Under a mower's blades, a free-running skid plate is clamped to its bearing housing by this part, which also closes the bearing from below. Count heights from the bearing's lower face. The bearing is 26 mm across outside, and its outer ring must be held up against the housing's shoulder. The plate's underside is at −8.5 mm and its bore is 26.4 mm. Three 2.9 mm thread-forming screws on a 40 mm circle go up through the plate into the housing; their heads are 5.5 mm across and 2.4 mm high. In the middle a screw with a 15 mm washer, which spins with the blades, reaches down to −6 mm and must not be touched. Stones push the plate up with about 100 N, even at its edge, 101 mm out. It drags through wet grass. 6,000 a year.

When a stone lifts the plate, the housing pulls this cap up against the bearing, so the cap needs a firm path to the outer ring. A tube, about 26 mm outside and 22 mm inside, rises 8.5 mm through the plate's bore and ends at the ring. It leaves the spinning screw and washer free, and the floor lies 4.5 mm under the screw's head.

The disc below is 54 mm across and 4.5 mm thick, with its lower edge bevelled to slide over grass. The screw heads sink into 6.4 mm pockets, 2.5 mm deep, so they don't catch or wear; 2 mm of material stays under each. A push at the plate's edge pries at the clamp, so the worst screw is pulled with more than the 100 N itself. That is why I choose PA6-GF30, which creeps less under a screw head than plain nylon. It moulds without slides.

CAD program (CadQuery, mm):

```python
"""Skid cap."""

import cadquery as cq

CLEAR = {4.2: 4.6, 3.5: 3.9, 2.9: 3.2, 2.2: 2.4}
SKID_THICK = 2
SKID_TOP = -6.5
SKID_BEARING = (10, 26, 8)
SKID_CIRCLE = 40

face, r, seat = SKID_TOP - SKID_THICK, SKID_CIRCLE / 2 + 7, SKID_BEARING[1] / 2

cap = (
    cq.Workplane("XZ")
    .polyline([
        (0, face - 4.5), (r - 2, face - 4.5), (r, face - 2.5), (r + 0.1, face),
        (seat - 0.1, face), (seat - 0.2, 0), (seat - 1.9, 0), (seat - 2, face),
        (seat - 2.2, face - 2), (0, face - 2),
    ])
    .close()
    .revolve(360, (0, 0, 0), (0, 1, 0))
)

# screw holes, with their heads sunk into the underside
cap = (
    cap.copyWorkplane(cq.Workplane("XY", origin=(0, 0, face - 4.5)))
    .polarArray(SKID_CIRCLE / 2, 0, 360, 3)
    .circle(6.4 / 2)
    .cutBlind(2.5)
    .polarArray(SKID_CIRCLE / 2, 0, 360, 3)
    .circle(CLEAR[2.9] / 2)
    .cutThruAll()
)

result = cap
```
